On each side the mower's deck needs a runner that slides over the ground, keeps the knives out of it and carries the outer guard. It must ride over bumps of 25 mm, forwards and backwards.

x is outward from the deck's end plate, y along the machine from the runner's middle, z up from the knives' lowest point.
- End plate at x 0: M5 threads at y ±40 and ±110, z 36.
- Guard: a plastic wall with its inner face at x 81.7 at z 17, leaning inward by 2 degrees going up. M5 screws come in from outside at z 17 and y −120, 0 and 120. The guard's outer corners are cut off from x 85 at y ±180 to x 57 at y ±205, and its ends are open below for the runner's tips.
- Room along the machine: 230 to either side.

Half the deck, doubled for bumps, puts 275 N anywhere on the runner, its ends included. It wears on stones and sand. 600 a year.

Wear and point loads call for steel. 3.04 mm S355 is laser cut and bent into a channel: a sole, one upstand against the end plate and one against the guard. The outer upstand leans by the guard's 2 degrees and is tapped M5, so no nuts are needed there.

The sole's underside lies 2 mm below the knives' lowest point, so the sole touches the ground before they do. It is level over about 340 mm. At each end a 55 mm tip rises at 35 degrees, which lifts it by 32 mm, enough for a 25 mm bump in both directions. The tips' outer corners are clipped.

The upstands are only 280 mm long, so that the tips can be bent freely. Beyond them the 66 mm flat works alone. With 275 N at the very tip, 75 mm out, the moment is 21 N·m and the stress 203 N/mm², against a yield of 355. Powder coating protects it until the sole wears bright.

The part in build123d (millimetres):

```python
"""Skid. A channel with a smooth sole: one upstand lies on the end plate, the other carries the guard.

Here x runs from the machine's middle, so the end plate's face stands at x 389.76; the knives' lowest point lies at z 100."""

import math
from collections import namedtuple
from build123d import *

Bore = namedtuple("Bore", "at along d depth kind sink", defaults=("plain", 0))
REARWARD = (0, 1, 0)
LEFTWARD = (1, 0, 0)
SIDES = (1, -1)  # the runner's two ends, along y
PITCH = {3: 0.5, 4: 0.7, 5: 0.8, 6: 1, 8: 1.25, 10: 1.5}
CLEAR = {3: 3.4, 4: 4.5, 5: 5.5, 6: 6.6, 8: 9, 10: 11}


def polar(r, degrees, z=0):
    return (r * math.cos(math.radians(degrees)), r * math.sin(math.radians(degrees)), z)


def both(half):
    """A whole outline from its left half, which starts and ends beside the middle."""
    return [*half, *((-p[0], *p[1:]) for p in reversed(half))]


T_SHEET = 3.04
T_PLATE = 4.76
WALL = 3
HOOD_X = 385
PLATE_OUT = HOOD_X + T_PLATE
SKID_SCREW_Y = (-110, -40, 40, 110)
GUARD_SCREWS = (-120, 0, 120)
SKID_L, SKID_BEND, SKID_Z, SKID_SCREW_Z, GUARD_TOP, GUARD_X, GUARD_SCREW_Z = 280, 5, 98, 136, 150, 475, 117
SOLE_L, TIP_L, TIP_RISE, TIP_CLIP = 340, 55, 35, 18  # each skid is a ski, turned up at both ends by TIP_RISE degrees
Block = namedtuple("Block", "base plan top side front slopes", defaults=((), (), ()))
LEAN = 2
GUARD = Block(SKID_Z + T_SHEET, [(380, -205), (GUARD_X - 28, -205), (GUARD_X, -180), (GUARD_X, 180), (GUARD_X - 28, 205), (380, 205)], GUARD_TOP, front=[(GUARD_X, 140), (GUARD_X - 12, GUARD_TOP + 1)])


def facing(at, along):
    """The place of a screw or tool that enters at this point, its -z along the way."""
    return Plane(at, z_dir=-Vector(along)).location


def outline(points, plane=Plane.XY):
    """A polygon; a third number rounds that corner."""
    face = Face(Wire.make_polygon([p[:2] for p in points]))
    for r in dict.fromkeys(p[2] for p in points if len(p) > 2):
        corners = face.vertices()
        face = face.fillet_2d(r, [min(corners, key=lambda v: math.dist((v.X, v.Y), p[:2])) for p in points if p[2:] == (r,)])
    return plane * (face if face.normal_at().Z > 0 else -face)


def broken(profile):
    """A turned profile with its chamfers worked out: a third number breaks that corner."""
    points = []
    for before, here, after in zip([profile[-1], *profile], profile, [*profile[1:], profile[0]]):
        if len(here) == 2:
            points.append(here)
            continue
        for other in (before, after):
            step = here[2] / math.dist(here[:2], other[:2])
            points.append((here[0] + (other[0] - here[0]) * step, here[1] + (other[1] - here[1]) * step))
    return points


def turned(profile, holes=()):
    """A piece revolved about z from (radius, z) points, then drilled."""
    with BuildPart() as piece:
        revolve(outline(broken(profile), Plane.XZ), Axis.Z)
        drill(holes)
    return piece.part


def pilot(hole):
    """Diameter and full-width depth of the drill that makes a hole."""
    if hole.kind == "tap":
        return round(hole.d - PITCH[hole.d] + 0.01, 1), hole.depth + 2.5 * PITCH[hole.d]
    return (round(hole.d - (0.2 if hole.d < 13 else 0.5), 1), hole.depth + 0.5) if hole.kind == "ream" else (hole.d, hole.depth)


def drill(holes):
    """Cuts these holes in the piece that is being built, each with its drill's point."""
    for kind in dict.fromkeys(h[2:] for h in holes):
        hole = Bore(None, None, *kind)
        (core, deep), r, mouth = pilot(hole), hole.d / 2, max(hole.sink, hole.d) / 2
        shape = [(0, 1), (mouth, 1), (mouth, 0), (r, r - mouth), (r, -hole.depth), (core / 2, -hole.depth), (core / 2, -deep), (0, -deep - 0.3 * core)]
        tool = turned(list(dict.fromkeys(shape)))
        with Locations(*(facing(h.at, h.along) for h in holes if h[2:] == kind)):
            add(tool, mode=Mode.SUBTRACT)


def folded(path, thickness, radius, width, plane=Plane.YZ):
    """A strip bent along a path of its middle, as wide to either side of the plane."""
    with BuildPart() as strip:
        with BuildSketch(plane):
            with BuildLine():
                FilletPolyline(*path, radius=radius + thickness / 2)
            trace(line_width=thickness)
        extrude(amount=width / 2, both=True)
    return strip.part


HALF_SHEET = T_SHEET / 2
GUARD_LEAN = math.radians(LEAN)
GUARD_FACE = Plane((GUARD_X, 0, GUARD.base), REARWARD, (math.cos(GUARD_LEAN), 0, math.sin(GUARD_LEAN)))
GUARD_DRILLED = [Bore(tuple(GUARD_FACE.from_local_coords((y, GUARD_SCREW_Z - GUARD.base))), tuple(-GUARD_FACE.z_dir), CLEAR[5], WALL + 1) for y in GUARD_SCREWS]
SKID_HOLES = [Bore(tuple(Vector(h.at) + Vector(h.along) * WALL), h.along, 5, T_SHEET + 1, "tap") for h in GUARD_DRILLED]
SOLE_Z = SKID_Z + HALF_SHEET
SKID_PATH = [(PLATE_OUT + HALF_SHEET, SKID_SCREW_Z + 10), (PLATE_OUT + HALF_SHEET, SOLE_Z),
             *((GUARD_X - (WALL + HALF_SHEET) / math.cos(GUARD_LEAN) - (z - GUARD.base) * math.tan(GUARD_LEAN), z) for z in (SOLE_Z, GUARD_SCREW_Z + 9))]
SOLE_X = (SKID_PATH[1][0] + SKID_BEND + HALF_SHEET, SKID_PATH[2][0] - (SKID_BEND + HALF_SHEET) * math.tan(math.pi / 4 + GUARD_LEAN / 2))  # the flat between the upstands
SKI_PATH = both([(SOLE_L / 2, SOLE_Z), tuple(Vector(SOLE_L / 2, SOLE_Z) + polar(TIP_L, TIP_RISE))[:2]])

with BuildPart() as skid:
    add(folded([*SKI_PATH[2:], *SKI_PATH[:2]], T_SHEET, SKID_BEND, SOLE_X[1] - SOLE_X[0], Plane.YZ.offset(sum(SOLE_X) / 2)))
    for s in SIDES:  # the tips follow the guard's corners
        tip = Plane((SOLE_X[1], s * SKI_PATH[1][0], SKI_PATH[1][1]), LEFTWARD, (0, -s * math.sin(math.radians(TIP_RISE)), math.cos(math.radians(TIP_RISE))))
        extrude(outline([(-TIP_CLIP, 0), (0, 0), (0, -2 * s * TIP_CLIP)], tip), T_SHEET, both=True, mode=Mode.SUBTRACT)
    add(folded(SKID_PATH, T_SHEET, SKID_BEND, SKID_L, Plane.XZ))
    with Locations(*(Plane.YZ * Pos(y, SKID_SCREW_Z, PLATE_OUT) for y in SKID_SCREW_Y)):
        Hole(CLEAR[5] / 2, 5)
    drill(SKID_HOLES)

result = skid.part
```
